This pipe takes returning heating water from a boiler's pump up to its main heat exchanger.

- Lower joint: a compression coupling for 22 mm tube, axis vertical. The pipe's lower end is the datum.
- Upper joint: a push-fit connector for 22 mm tube, axis vertical. The pipe's upper end lies 155 mm above the datum and 48 mm nearer the wall.
- Each joint swallows 14 mm of straight, round pipe.
- A temperature sensor on a 12 mm long spring clip must sit on straight pipe just below the upper joint.
- Water up to 80 °C and 3 bar, about 17 l/min.
- The exchanger is lowered onto the standing pipe during assembly.
- 100,000 a year.

Two parallel vertical joints, 48 mm out of line, need a pipe with a double bend. Copper tube suits both kinds of joint and bends cold. The wall is 1.2 mm: 3 bar stresses it with only 0.3 × 22/2.4 = 2.8 MPa, and the 19.6 mm bore carries 17 l/min at about 0.9 m/s.

Both bends have a 33 mm radius, 1.5 diameters, so one tool makes them.

The angle decides how much straight pipe is left. At 42° each end is straight for 38 mm. The joint takes 14, and 24 mm stay free for the 12 mm sensor clip. At 30° only 13 mm would stay free, with only 1 mm to spare for setting the clip.

Both ends are cut square, and the lower one is left plain. The upper one slides into its connector as the exchanger comes down, where a sharp outer edge can cut the connector's O-ring, which would then leak. So that edge has a chamfer 1 mm long at 30° to the pipe's axis, smooth and free of burrs; it takes 0.6 mm of the 1.2 mm wall at the tip.

CAD program (OpenSCAD, mm):

```openscad
// Return pipe.

$fn = 96;

BASE_Z = 51;
HX_X = -42;
HX_Y = -66;
HX_Z = 340;
COLUMN_X = 130;
HIGH_PORT = 76;
GALLERY_Z = BASE_Z + HIGH_PORT;
PUMP_OUT = [HX_X + COLUMN_X, -114, GALLERY_Z + 42];
PIPE_STOP = 8;
BEND_R = 33;
// chamfer of the upper end: length, and angle to the pipe's axis
LEAD_L = 1;
LEAD_ANGLE = 30;
RETURN_PIPE = [
    22,
    1.2,
    [PUMP_OUT[0], PUMP_OUT[1], PUMP_OUT[2] + PIPE_STOP],
    [HX_X + COLUMN_X, HX_Y, HX_Z - PIPE_STOP],
    42
];
eps = 0.01;

// Bend radius, and the straights at each end and in the middle of a pipe with a set.
function pipe_runs(pipe) =
    let (
        low = pipe[2],
        high = pipe[3],
        a = pipe[4],
        r = BEND_R,
        middle = (norm([high[0] - low[0], high[1] - low[1]]) - 2 * r * (1 - cos(a))) / sin(a)
    )
    [r, (high[2] - low[2] - 2 * r * sin(a) - middle * cos(a)) / 2, middle];

pipe = RETURN_PIPE;

d = pipe[0];
wall = pipe[1];
low = pipe[2];
high = pipe[3];
angle = pipe[4];

runs = pipe_runs(pipe);
r = runs[0];
end = runs[1];
middle = runs[2];

aside = norm([high[0] - low[0], high[1] - low[1]]);
rise = high[2] - low[2];
bend_x = r * (1 - cos(angle));
bend_z = r * sin(angle);

// Bend about the origin in the XZ plane, from the angle start on
module bend(radius, start) {
    rotate([90, 0, 0])
        rotate(start)
            rotate_extrude(angle = angle, $fn = 240)
                translate([r, 0])
                    circle(r = radius, $fn = 96);
}

// Solid rod along the pipe's path, longer by extra at both ends
module rod(radius, extra = 0) {
    translate([0, 0, -extra])
        cylinder(r = radius, h = end + extra + eps);
    translate([r, 0, end])
        bend(radius, 180 - angle);
    translate([bend_x, 0, end + bend_z])
        rotate([0, angle, 0])
            translate([0, 0, -eps])
                cylinder(r = radius, h = middle + 2 * eps);
    translate([aside - r, 0, rise - end])
        bend(radius, -angle);
    translate([aside, 0, rise - end - eps])
        cylinder(r = radius, h = end + extra + eps);
}

// The chamfer leads the pipe through the connector's O-ring; it is left smooth and free of burrs
inset = LEAD_L * tan(LEAD_ANGLE);

module lead_in() {
    translate([aside, 0, rise])
        rotate_extrude()
            polygon([
                [d / 2 + inset, -2 * LEAD_L],
                [d / 2 + inset, LEAD_L],
                [d / 2 - 2 * inset, LEAD_L]
            ]);
}

difference() {
    rod(d / 2);
    rod(d / 2 - wall, extra = 1);
    lead_in();
}
```
